Inside a small gripper robot, a servo sits between two upright posts, and this shelf carries the posts. Take a datum 12 mm behind the line of the posts' pins, with x across and y to the rear. Two edge clips for 1.6 mm plate hold the posts, with 2 mm pins at x = ±20 and ±28, y = -12, and room for 3.3 mm of plate in front of them. The shelf stands on three M3 standoffs at (±13, -2) and (0, 10), with screws from above under 7 mm washers. When one gripper arm is blocked, the servo's push rod pulls sideways with 12 N up to 39 mm above the shelf. Keep it light; the yearly need is 5,000.

Everything the shelf touches lies in one plane, so it is a 1.6 mm FR4 plate, drilled and routed. The front edge is 62 mm wide, which takes both clips, and carries a full row of 2.2 mm holes on an 8 mm pitch.

Behind the clips only three standoffs need support. From y = -8 the sides therefore run in, from 62 mm wide to 8 mm at the rear. That saves 27 × 23 × 1.6 mm³ of board, nearly 2 g. A 15 x 9 mm window between the standoffs saves a little more and leaves 3.9 mm to each screw hole.

The rod's pull makes 12 × 39 = 470 N mm. The weakest section, through the side standoff hole and the clip hole beside it, has 16.9 mm of material: 470 / 7.2 = 65 MPa, which FR4 bears easily.

CAD program (CadQuery, mm):

```python
"""Servo shelf."""

import cadquery as cq

MODULE = 16
GRID = MODULE / 2
PLATE_T = 1.6
PLATE_HOLE = 2.2
PLATE_EDGE = 3  # from the outer holes to the edge
PLATE_CORNER, WINDOW_CORNER = 1.5, 2
M3_CLEAR = 3.2
SHELF_POSTS = [(-13, -2), (13, -2), (0, 10)]
SHELF_TAIL_W, SHELF_TAPER_Y, SHELF_WINDOW = 8, -8, (15, 9)  # it narrows behind the clips


def span(modules):
    """From a plate's middle to its outer holes."""
    return (modules * MODULE - GRID) / 2


def size(modules):
    return 2 * (span(modules) + PLATE_EDGE)


def row(count, pitch):
    return [(k - (count - 1) / 2) * pitch for k in range(count)]


# Stands on three standoffs and carries the servo's posts
side = [(size(4) / 2, -size(2) / 2), (size(4) / 2, SHELF_TAPER_Y), (SHELF_TAIL_W / 2, size(2) / 2)]
window = cq.Workplane("XY").rect(*SHELF_WINDOW).extrude(PLATE_T).edges("|Z").fillet(WINDOW_CORNER)
shelf = (
    cq.Workplane("XY")
    .polyline(side + [(-x, y) for x, y in side[::-1]])
    .close()
    .extrude(PLATE_T)
    .edges("|Z")
    .fillet(PLATE_CORNER)
    .cut(window)
    .faces(">Z")
    .workplane(origin=(0, 0, 0))
    .pushPoints([(x, -span(2)) for x in row(8, GRID)])
    .hole(PLATE_HOLE)
    .pushPoints(SHELF_POSTS)
    .hole(M3_CLEAR)
)

result = shelf
```
